The bag chamber of a vacuum robot's dock is closed from above by a lift-off lid, and this piece is the lid's underside, which meets the seal. Datum: the seal's top face, at the middle of the oval. The seal runs round an oval of 72 mm radius about two centres 68 mm apart. The lid's skirt encloses an oval of 81 mm radius, its roof is 6.2 mm up, and eight bosses end 3 mm up, at 77 mm radius and 25 and 85 degrees to either side of the long axis about each centre, taking 2.2 mm screws from below. Stiffening ribs of the lid come down to 3 mm at 20 and 60 mm either side. With a blocked inlet the vacuum reaches 20 kPa, about 520 N in all. Yearly need: 60,000.

The seal needs a flat, unbroken land, and the vacuum bends everything inside it. The plate is an ABS oval of 80.7 mm radius, 3 mm thick throughout. Twelve ribs, 1.8 mm wide and 2.9 mm high, run across the short way at 10 mm pitch. They pass between the lid's own ribs and end 0.3 mm under its roof.

Eight holes are counterbored by 1.5 mm for the screw heads.

The blocked inlet is the hard case, and it sets the thickness. Taken as a strip resting freely on the seal, one rib's share of a plate sunk by 1 mm inside the seal would see about 50 MPa at the rib's edge, a quarter above the 40 MPa that ABS bears. At 3 mm throughout, the same strip sees 520 N mm x 4.0 mm / 65 mm^4, about 32 MPa. The screws outside the seal stiffen the rim and may lower that, but I count this as unproven until a lid has been tested with the inlet closed.

All ribs point one way, so it is moulded without slides.

The model, in OpenSCAD:

```openscad
// Lid plate, drawn at its place in the dock: the brief's datum lies at (0, 199, 290), and z runs up.

$fn = 96;
eps = 0.01;

DRAFT = 0.6;  // ribs, posts and hidden walls
SMALL_HEAD = 4.2;  // thread-forming ST2.2
SMALL_CLEAR = 2.5;
DOCK_H = 300;
// the lid's oval: its middle, half its straight, and its radius
NECK_Y = 199;
NECK_X = 34;
NECK_R = 83.3;
LID_SCREW_R = 77;
LID_Z = 290;
DOCK_T = 3.4;
CHAMBER_T = 3;

RIB_T = 1.8;
RIB_L = 140;
RIB_ROOT = 1;  // how far the ribs run down into the plate

function on_oval(r, angles) =
    [for (a = angles) [sign(cos(a)) * NECK_X + r * cos(a), NECK_Y + r * sin(a)]];

LID_SCREWS = on_oval(LID_SCREW_R, [25, 85, 95, 155, 205, 265, 275, 335]);
LID_TOP = DOCK_H - 0.4;
LID_SEAT = 1.5;

module oval(r) {
    hull()
        for (x = [-NECK_X, NECK_X])
            translate([x, NECK_Y])
                circle(r, $fn = 360);
}

// A w by l rib that narrows by the draft; w and l are its size at z = 0.
module rib(w, l, h) {
    root = 2 * RIB_ROOT * tan(DRAFT);
    top = -2 * h * tan(DRAFT);
    translate([0, 0, -RIB_ROOT])
        linear_extrude(h + RIB_ROOT, scale = [(w + top) / (w + root), (l + top) / (l + root)])
            square([w + root, l + root], center = true);
}

module holes(spots, d, start, end) {
    for (at = spots)
        translate([at[0], at[1], start])
            cylinder(d = d, h = end - start);
}

difference() {
    union() {
        translate([0, 0, LID_Z])
            linear_extrude(CHAMBER_T)
                oval(NECK_R - 2.6);
        for (x = [-55 : 10 : 55])
            translate([x, NECK_Y, LID_Z + CHAMBER_T])
                rib(RIB_T, RIB_L, LID_TOP - DOCK_T - 0.3 - LID_Z - CHAMBER_T);
    }
    holes(LID_SCREWS, SMALL_CLEAR, LID_Z - eps, LID_Z + CHAMBER_T + eps);
    holes(LID_SCREWS, SMALL_HEAD + 0.4, LID_Z - eps, LID_Z + LID_SEAT);
}
```
